Wear in a toggle crimping tool is taken up by shifting the point where the toggle's link bears on the frame. This axle carries the link and does the shifting.

- Frame: two plates, 2.66 mm thick and 8.3 mm apart, with 7.5 mm holes.
- Link: 10 mm bore, 8 mm long, swinging on the axle at every stroke.
- Shift needed: at least 1.5 mm in total.
- Load from the link: up to 10.7 kN.
- A setting wheel 1.52 mm thick, with a slot 7.6 mm long and 4.5 mm wide, sits against the outside of the far plate and must turn the axle without slip.
- The axle must not work out sideways, and nothing may need fitting on the near side.
- 10,000 a year.

A cam 9.9 mm in diameter, set 1 mm off the journals' axis, moves the link's pivot over 2 mm in half a turn. The journals are 7.4 mm. Even on its low side the cam stands 4.95 - 1 - 3.7 = 0.25 mm above them, so it is trapped between the plates and needs no ring. It is 8 mm wide in the 8.3 mm gap.

The load gives 10,700/(10 × 8) = 134 MPa in the link's bore and 5350/(2.66 × 7.5) = 268 MPa in each plate. C45, hardened, carries that and resists wear.

The far end runs 1.52 mm past the plate, as far as the wheel is thick, with two flats 4.4 mm apart for its slot. The near end stops level with the plate.

The journals are turned from bar, the cam is turned off centre and the flats are milled. After hardening the bearing surfaces are ground.

The model, in CadQuery:

```python
"""Eccentric."""

import cadquery as cq

PLATE_T = 2.66  # 12 gauge strip
JAW_T = 8
GAP = JAW_T + 0.3  # between the plates
FACE = GAP / 2 + PLATE_T  # outer face of a plate, from the middle plane
PLAY = 0.1
CHAMFER = 0.3
AXLE, SPOT_D = 7.5, 1.4
CAM, CAM_W, THROW, FLATS = 10, JAW_T, 1, 4.4
WHEEL_T = 1.52

axle = (
    cq.Workplane("XY", origin=(0, 0, FACE))
    .circle((AXLE - PLAY) / 2)
    .extrude(-(2 * FACE + WHEEL_T))
    .faces("|Z")
    .edges()
    .chamfer(CHAMFER)
)
spot = (
    cq.Workplane("XZ")
    .polyline([(0, FACE - SPOT_D / 2), (SPOT_D / 2, FACE), (0, FACE)])
    .close()
    .revolve(360, (0, 0), (0, 1))
)
cam = (
    cq.Workplane("XY")
    .center(THROW, 0)
    .circle((CAM - PLAY) / 2)
    .extrude(CAM_W / 2, both=True)
)
# flats for the setting wheel
flats = (
    cq.Workplane("XY", origin=(0, 0, -FACE))
    .pushPoints([(0, -(FLATS + AXLE) / 2), (0, (FLATS + AXLE) / 2)])
    .rect(AXLE, AXLE)
    .extrude(-WHEEL_T)
)

result = axle.cut(spot).union(cam).cut(flats)
```
